Two struts per robot, ten a year, hang a footrest and a small front wheel from the sliding seat of a mobility robot. With the wheel's axis as datum, x rearward and z up in mm, the footrest's underside is at z = 111 from x = -55 to 92. The seat plate's underside is at z = 257, from x = 198 rearward. The wheel's axle has a 20 mm spigot. A leg guard stands on two M5 spacers, screwed into the strut's outer face at (135, 95) and (228, 191). A swing arm moves in the strut's own plane. At its closest it is a bar of 76 mm end radius between (243, 38) and (485, 103), and it needs a finger's width of clearance. A person steps on the footrest with 1,000 N, and a fall at full speed puts 10 kN upward on the wheel.

Every interface lies in one upright plane, so the strut is a flat profile, laser-cut from 12.7 mm quenched and tempered steel, A514. The axle's hole is cut small, then bored and reamed to 20 mm, since a laser is too coarse for the spigot and hardens the edge of this steel. For the same reason a carbide drill starts the threads in the edges. The strut is painted black against rust, with the axle's hole, the threads and the clamped faces masked. That thickness takes M6 and M5 threads in its edges, and no brackets are needed.

The underside arches over the swing arm with about 25 mm to spare. This leaves a neck 47 mm wide just behind the footrest. A 1,000 N step at the front edge gives about 41 MPa there. The 10 kN fall acts 136 mm ahead of it: 1,365,000 / 4,676 = 292 MPa, and about 306 MPa with the direct load. The wheel's middle also lies 32 mm outside the strut's, which twists it and, as the neck rises at 59°, bends it sideways: 10,000 × 32 × sin 59° / 1,263 = 217 MPa more, about 523 MPa in all. 6061-T6 yields at 276 MPa, so a strut of it would yield at about 5 kN, half of what the brief asks. The neck can't grow toward the arm, and a worst-case fall would cost a strut and could hurt the rider. That is why the plate is steel: A514 yields at 690 MPa, 1.3 times the stress of the fall. The strut weighs 4.5 kg, against 1.5 kg in aluminium. The pair thus adds about 6 kg to the front of the seat, and the robot's designer is asked to count that in its balance.

Six M6 screws hold the top edge. Four stand toward the rear, where the fall pries hardest, with about 3.6 kN on the last. The wheel lies 26 mm outside the strut's outer face, which adds 10,000 × 26 / 6.35 / 6 = 6.8 kN to each if all six share it evenly. That makes 10.4 kN, and an M6 screw of grade 10.9 has a proof load of 16.7 kN.

The model, in build123d:

```python
"""Footrest strut, of A514 steel with a yield of 690 MPa. x and y here are the brief's x and z, and the wheel's axle lies at FRONT_AXLE, not at the origin."""

from build123d import *

PITCH = {3: 0.5, 4: 0.7, 5: 0.8, 6: 1, 8: 1.25, 10: 1.5, 12: 1.75, 16: 2}
TAP_DRILL = {3: 2.5, 4: 3.3, 5: 4.2, 6: 5, 8: 6.8, 10: 8.5, 12: 10.2}
HALF_INCH = 12.7
FRONT_AXLE = (-460, 161)
STUB_D = 20
FRAME_TOP = 380
RAIL_Z = FRAME_TOP + 8
CARRIAGE_SIZE = (77, 44, 30)
SLIDER_Z = RAIL_Z + CARRIAGE_SIZE[2]
STRUT_SCREWS = (-240, -205, -134, -108, -82, -56)
FOOT_Z = 272
FOOT_SCREWS = (-478, -395)
STRUT = [(-503, FOOT_Z, 7), (-503, 165, 30), (-484, 126, 20), (-436, 126, 20), (-396, 208, 30), (-322, 208, 10), (-300, 275, 60), (-235, 300, 60), (-170, 316, 60),
         (-22, SLIDER_Z, 0), (-258, SLIDER_Z, 0), (-320, 385, 40), (-345, FOOT_Z, 25)]
LEG_GUARD_SCREWS = [(-325, 256), (-232, 352)]


def top(z):
    return Plane.XY.offset(z)


def outline(corners, radius=0):
    """A face inside corners (x, y) or (x, y, radius)."""
    with BuildSketch(mode=Mode.PRIVATE) as sketch:
        Polygon(*[c[:2] for c in corners], align=None)
        for c in corners:
            if r := c[2] if len(c) > 2 else radius:
                fillet(sketch.vertices().sort_by_distance((*c[:2], 0))[0], r)
    face = sketch.face()
    return face if face.normal_at().Z > 0 else -face


def raised(face, z0, z1, mode=Mode.ADD):
    extrude(Pos(0, 0, z0) * face, z1 - z0, dir=(0, 0, 1), mode=mode)


def holes(face, spots, d, depth):
    with Locations(*[face.location * Pos(*spot) for spot in spots]):
        Hole(d / 2, depth)


def tapped(face, spots, m, depth):
    """Blind threads, drilled three pitches deeper."""
    holes(face, spots, m, depth)
    holes(face, spots, TAP_DRILL[m], depth + 3 * PITCH[m])


with BuildPart() as part:
    raised(outline(STRUT), 0, HALF_INCH)
    holes(top(HALF_INCH), [FRONT_AXLE], STUB_D, HALF_INCH)
    holes(top(HALF_INCH), LEG_GUARD_SCREWS, 5, HALF_INCH)
    edge = lambda z: Plane((0, z, HALF_INCH / 2), x_dir=(1, 0, 0), z_dir=(0, 1, 0))
    tapped(edge(SLIDER_Z), [(x, 0) for x in STRUT_SCREWS], 6, 15)
    tapped(edge(FOOT_Z), [(x, 0) for x in FOOT_SCREWS], 5, 14)

result = part.part
```
